A small robot drive has two planetary stages in one ring. This part takes the torque of the first stage's three planets and hands it to the second stage's sun. Ten a robot, 200 a year.

z is measured from the drive's mounting face, minus toward the motor.

- Second sun: module 0.4, 24 teeth, no shift, 10.4 over the tips. It stands in front of your part, and its teeth can run on rearward as far as z −26.6.
- Planet pins: three, 4 m6 x 8, on a 21.6 circle at 90°, 210° and 330°, from z −30.8 to −22.8. They are fixed in your part only.
- First planets: 4 wide, up to z −26.8.
- Second stage's cage: from z −22.5, turning more slowly.
- Ring: 33.0 over the tooth tips.

Torque reaches 9.1 N m and reverses. Everything runs in grease.

Between planets and cage there are 4.3 mm. A plain disc from z −26.6 to −22.8, 3.8 thick, leaves 0.2 and 0.3 mm of play.

The pins stick out on one side only. Each carries 9.1 / (3 × 0.0108) = 280 N, 2.2 mm from the disc's face, and is gripped over just 3.8 mm. That loads the hole's edge to about 140 MPa, in both directions in turn. In aluminium a grip this short would work loose, so the disc is 42CrMo4, turned, with 3.98 holes for the press fit.

The sun's own teeth run on into the disc as a spline. No key or separate seat is needed, and 24 teeth share the torque. The spline goes right through, so it can be broached; retaining compound fixes it.

The disc is 29.6 across, 2 mm beyond the pins, and clears the ring's teeth by 1.7. Three 6.2 holes between the pins take out about 15% of its metal.

The part in CadQuery (millimetres):

```python
"""Small first carrier."""

import math
import cadquery as cq

BACKLASH = 0.06  # taken off each tooth, in modules
FIRST_FACE, FIRST_PIN_L = 4, 8  # the first stage of the small drive
PLANET_ANGLES = (90, 210, 330)
POST_ANGLES = (30, 150, 270)
TIGHT = 0.02  # a hole that takes a pin or a drawn cup is so much smaller


class DriveSize:
    """The sizes of one family of drives, and the levels that follow from them."""

    def __init__(self, length, module, face, sun, planet, shift, bearing, sunk, nut, needle, cage):
        self.length, self.module, self.sun, self.shift, self.needle = length, module, sun, shift, needle
        self.wall_z = -sunk - bearing[2]
        self.nut_z = self.wall_z - nut[1]
        self.carrier_z = self.nut_z - 0.5
        self.plate_z = self.carrier_z - face - 1
        self.cage_z = self.plate_z - cage
        self.first_z = self.cage_z - 0.3 - FIRST_PIN_L  # the first stage's planets stand on this level
        self.sun_z = self.first_z + FIRST_FACE  # where the sun's teeth end
        self.planet_circle = module * (sun + planet)


SMALL = DriveSize(length=50, module=0.4, face=8, sun=24, planet=30, shift=0,
                  bearing=(30, 42, 10), sunk=-4, nut=(35, 3, 0.5), needle=(4, 8, 8), cage=4)


def polar(radius, angle):
    return radius * math.cos(math.radians(angle)), radius * math.sin(math.radians(angle))


def flank(module, teeth, shift, radius, thinner):
    """Half the angle that an involute tooth takes at a radius."""
    pressure, pitch = math.radians(20), module * teeth / 2
    at = math.acos(min(pitch * math.cos(pressure) / radius, 1))
    return math.degrees(module * (math.pi / 2 + 2 * shift * math.tan(pressure) - thinner) / 2 / pitch + math.tan(pressure) - pressure - math.tan(at) + at)


def gear(module, teeth, shift, thinner=BACKLASH, tip=1, root=1.25, start=0):
    """The outline of a spur gear, with a tooth at the angle start; tip and root in modules from the shifted pitch circle."""
    low, high = module * (teeth / 2 + shift - root), module * (teeth / 2 + shift + tip)
    rise = [(r, flank(module, teeth, shift, r, thinner)) for r in (low, 0.55 * low + 0.45 * high, high)]
    outline = cq.Workplane("XY").moveTo(*polar(low, start - rise[0][1]))
    for k in range(teeth):
        angle = start + 360 * k / teeth
        up, down = [polar(r, angle - half) for r, half in rise], [polar(r, angle + half) for r, half in rise[::-1]]
        outline = outline.threePointArc(up[1], up[2]).lineTo(*down[0]).threePointArc(down[1], down[2])
        if k < teeth - 1:
            outline = outline.lineTo(*polar(low, angle + 360 / teeth - rise[0][1]))
    return outline.close()


def hub_spline(s):
    return gear(s.module, s.sun, s.shift, thinner=-0.02, tip=1.08, root=1.17)


s = SMALL
outside, low, high = s.planet_circle + s.needle[0] + 4, s.sun_z + 0.2, s.first_z + FIRST_PIN_L

carrier = (
    cq.Workplane("XY", origin=(0, 0, low))
    .circle(outside / 2)
    .extrude(high - low)
    .edges("%CIRCLE")
    .chamfer(0.3)
    .cut(hub_spline(s).extrude(s.length, both=True))
)
carrier = (
    carrier.faces(">Z")
    .workplane(origin=(0, 0, high))
    .polarArray(s.planet_circle / 2, PLANET_ANGLES[0], 360, 3)
    .hole(s.needle[0] - TIGHT)
    .faces(">Z")
    .workplane(origin=(0, 0, high))
    .polarArray((s.planet_circle - 2) / 2, POST_ANGLES[0], 360, 3)
    .hole(6.2)
)

result = carrier
```
